- Holds a worm and its wheel in oil, under water to 8 m, in a crawler's drive.
- Datum: the wheel's centre; x along its shaft, y forward, z up.
- Wheel: 85 diameter, 14 wide; 24 N m rated, 50 peak. It enters along x.
- From each side a 90 mm bearing shield goes in to x ±14, then a housing that clamps it there with four M6 on radius 52; the housing's flange stays 0.1 mm clear of the case at x ±44.
- Worm axis: vertical at y 50. Needle bearing, 20 outside, z -34 to -22; ball bearing 6202, z 42 to 53. The motor housing has a 64 mm pilot down to z 53, with an O-ring that stands out to 65 mm, its flange at z 62, and four M6 at x ±30, y -2 and 102.
- Below: a plate at z -63, screwed from beneath and placed by two 5 mm dowels.
- On top, behind the motor housing: an earth lead, held by one M6.
- In front: a brush roller of radius 47 about y 130, between z -40 and -31. Behind: a bar from y -73, up to z -48.
- Oil level must be checked and drained from behind.
- 30 a year; no casting patterns.

Without a pattern this is a block of 6061-T6, milled, bored and hard anodised. Anodising insulates, so the earth lead's M6 hole and a 12 mm spot round it must be masked, and the joint sealed over once the lead is on.

One 90 mm bore runs through it along x, stopped by a land 28 wide in the middle. Both shields butt on that land, so it places both shaft bearings. The land is 86 in diameter, so the wheel still passes with 0.5 mm all round.

The worm's bore steps down from the top, and one clamping of the block cuts every seat in line. The wheel's 24 N m at 40 mm radius pushes the worm endways with 600 N, 1,250 at peak. The ball bearing takes that, held down by the motor's pilot. The needle bearing is free endways, so the worm can grow.

The O-ring on the motor's pilot is 65 mm across. A 0.4 mm chamfer, as on the bearing seats, would open the mouth of its bore only to 64.8, and the edge could nip the ring as it goes in. So the chamfer there is 1 mm: it opens to 66, and clears the ring by 0.5 mm all round.

The motor's screws need metal out to y 110, but the roller is in the way below. So the front face stands at y 70 and swells out at 45 degrees to a ledge at the top. Two M12 plug holes behind, at z 20 and -30, serve level and drain.

CAD program (build123d, mm):

```python
"""Gear case, on the brief's datum. Some names run the other way: AFT is the brief's forward, CASE_FRONT its rear face and CASE_BACK its front face."""

import math
from typing import NamedTuple
from build123d import *

UP = (0, 0, 1)
DOWN = (0, 0, -1)
AFT = (0, 1, 0)
BOTH = (1, -1)
LOW = (Align.CENTER, Align.CENTER, Align.MIN)
PITCH = {3: 0.5, 4: 0.7, 5: 0.8, 6: 1, 8: 1.25, 10: 1.5, 12: 1.5, 20: 1.5}  # ISO coarse; M12 and M20 are fine, as on glands to EN 60423
PRESS = 0.03  # interference of the needle bearing in its seat
SEAT_GRIP = 0.02
SEAT_PLAY = 0.02  # of H7 seats


class Holes(NamedTuple):
    """Like holes: their mouths, the way in, the drill and its full-diameter depth."""

    points: list
    along: tuple
    d: float
    depth: float
    thread: int = 0
    thread_depth: float = 0
    sink: float = 0
    blind: bool = False
    reamed: bool = False


def tapped_blind(m, depth, along, points):
    return Holes(points, along, round(m - PITCH[m], 1), depth + math.ceil(3 * PITCH[m]), m, depth, blind=True)


def dowel_seats(d, depth, along, points, blind=True):
    return Holes(points, along, d - SEAT_GRIP, depth, blind=blind, reamed=True)


def circle_of(count, radius, z, first=0):
    return [(radius * math.cos(a), radius * math.sin(a), z) for a in (math.radians(first + 360 * k / count) for k in range(count))]


BELLY_T = 10
BELLY_Z = 12
BELLY_TOP = BELLY_Z + BELLY_T
BELLY_DOWEL = (5, 20)
DOWEL_DOWN = 8
AXLE_Z = 85
MODULE = 1.6
WHEEL_TEETH = 50
WORM_PITCH_D = 20
WHEEL_PITCH_D = WHEEL_TEETH * MODULE
WORM_OFFSET = (WORM_PITCH_D + WHEEL_PITCH_D) / 2
WHEEL_D = 85
CASE_W, CASE_FRONT, CASE_R, CASE_TOP, CASE_BACK, CASE_LEDGE = 88, 58, 30, 62, 70, (110, 48)
CASE_FOOT = BELLY_TOP - AXLE_Z
CASE_BORE, CASE_LAND_D, CASE_LAND = 90, WHEEL_D + 1, 14
CASE_SCREW_R, CASE_FOOT_Y, CASE_LEAD_IN = 52, (-40, 56), 0.4
CASE_FOOT_SCREWS = [(s * 28, y) for s in BOTH for y in CASE_FOOT_Y]
OIL_PLUG_Z = (20, -30)
LOWER_BEARING_Z, UPPER_BEARING_Z, CAN_Z = -34, 42, 53
NEEDLE_BEARING_OD = 20
NEEDLE_BEARING_L = 12
CAN_PILOT = 64
CAN_LEAD_IN = 1  # opens the pilot's bore to 66 mm, for an O-ring that stands out to 65
CAN_SCREWS = [(a * 30, b * 52) for a in BOTH for b in BOTH]
CASE_WORM_BORES = [  # diameter, floor; seats of a 6202 bearing, which the motor housing's pilot holds down, and of the needle bearing
    (CAN_PILOT, CAN_Z),
    (35 + SEAT_PLAY, UPPER_BEARING_Z),
    (27, LOWER_BEARING_Z + NEEDLE_BEARING_L + 0.5),
    (NEEDLE_BEARING_OD - PRESS, LOWER_BEARING_Z - 0.2),
    (16, LOWER_BEARING_Z - 2),
]
CASE_SIDE_HOLES = [tapped_blind(6, 12, (-s, 0, 0), [(s * CASE_W / 2, y, z) for y, z, _ in circle_of(4, CASE_SCREW_R, 0, 45)]) for s in BOTH]
CASE_FOOT_HOLES = tapped_blind(6, 12, UP, [(x, y, CASE_FOOT) for x, y in CASE_FOOT_SCREWS])
CASE_DOWEL_HOLES = dowel_seats(BELLY_DOWEL[0], BELLY_DOWEL[1] - DOWEL_DOWN + 1, UP, [(0, y, CASE_FOOT) for y in CASE_FOOT_Y])
CASE_OIL_HOLES = tapped_blind(12, 15, AFT, [(0, -CASE_FRONT, z) for z in OIL_PLUG_Z])._replace(depth=36)
CASE_CAN_HOLES = tapped_blind(6, 10, DOWN, [(x, WORM_OFFSET + y, CASE_TOP) for x, y in CAN_SCREWS])
CASE_BOND_HOLE = tapped_blind(6, 10, DOWN, [(-36, -20, CASE_TOP)])


def seats(holes, lift=0):
    """A place at each hole's mouth, with z pointing out of it."""
    out = -Vector(holes.along)
    return [Location(Plane(origin=Vector(point) + out * lift, z_dir=out)) for point in holes.points]


def drill(*groups):
    for holes in groups:
        r, wide = holes.d / 2, max(holes.sink, holes.thread, holes.d) / 2
        wall = [(wide, 0), (r, r - wide)] if holes.sink else [(wide, 0)]
        if holes.blind:
            wall += [(wide, -holes.thread_depth), (r, -holes.thread_depth), (r, -holes.depth), (0, -holes.depth - 0.6 * r)]
        else:
            wall += [(wall[-1][0], -holes.depth), (0, -holes.depth)]
        cutter = Solid.revolve(Face(Wire.make_polygon([(x, 0, z) for x, z in dict.fromkeys([(0, 0), *wall])])), 360, Axis.Z)
        with Locations(*seats(holes)):
            add(cutter, mode=Mode.SUBTRACT)


def corners_at(sketch, points):
    return [v for v in sketch.vertices() if any(math.dist((v.X, v.Y), point) < 0.01 for point in points)]


def case_sketch():
    ledge_y, ledge_z = CASE_LEDGE
    with BuildSketch() as sketch:
        Polygon((-CASE_FRONT, CASE_FOOT), (CASE_BACK, CASE_FOOT), (CASE_BACK, ledge_z - (ledge_y - CASE_BACK)), (ledge_y, ledge_z), (ledge_y, CASE_TOP), (-CASE_FRONT, CASE_TOP), align=None)
        fillet(corners_at(sketch, [(-CASE_FRONT, CASE_TOP)]), CASE_R)
        fillet(corners_at(sketch, [(CASE_BACK, ledge_z - (ledge_y - CASE_BACK)), (ledge_y, ledge_z)]), 12)
        fillet(corners_at(sketch, [(-CASE_FRONT, CASE_FOOT), (CASE_BACK, CASE_FOOT), (ledge_y, CASE_TOP)]), 4)
    return sketch.sketch


half_bore = [(CASE_LAND_D / 2, CASE_LAND), (CASE_BORE / 2, CASE_LAND), (CASE_BORE / 2, CASE_W / 2 - 1), (CASE_BORE / 2 + 1, CASE_W / 2), (0, CASE_W / 2)]
with BuildPart() as case:
    extrude(Plane.YZ * case_sketch(), amount=CASE_W / 2, both=True)
    with BuildSketch():
        Polygon(*[(x, r) for r, x in half_bore], *[(-x, r) for r, x in half_bore[::-1]], align=None)
    revolve(axis=Axis.X, mode=Mode.SUBTRACT)
    for d, floor in CASE_WORM_BORES:
        with Locations((0, WORM_OFFSET, floor)):
            Cylinder(d / 2, CASE_TOP - floor, align=LOW, mode=Mode.SUBTRACT)
    for (d, _), mouth, lead_in in zip(CASE_WORM_BORES[:4], (CASE_TOP, CAN_Z, None, CASE_WORM_BORES[2][1]), (CAN_LEAD_IN, CASE_LEAD_IN, None, CASE_LEAD_IN)):
        if mouth:
            with Locations((0, WORM_OFFSET, mouth - lead_in)):
                Cone(d / 2, d / 2 + lead_in, lead_in, align=LOW, mode=Mode.SUBTRACT)
    drill(*CASE_SIDE_HOLES, CASE_FOOT_HOLES, CASE_DOWEL_HOLES, CASE_CAN_HOLES, CASE_BOND_HOLE, CASE_OIL_HOLES)

result = case.part
```
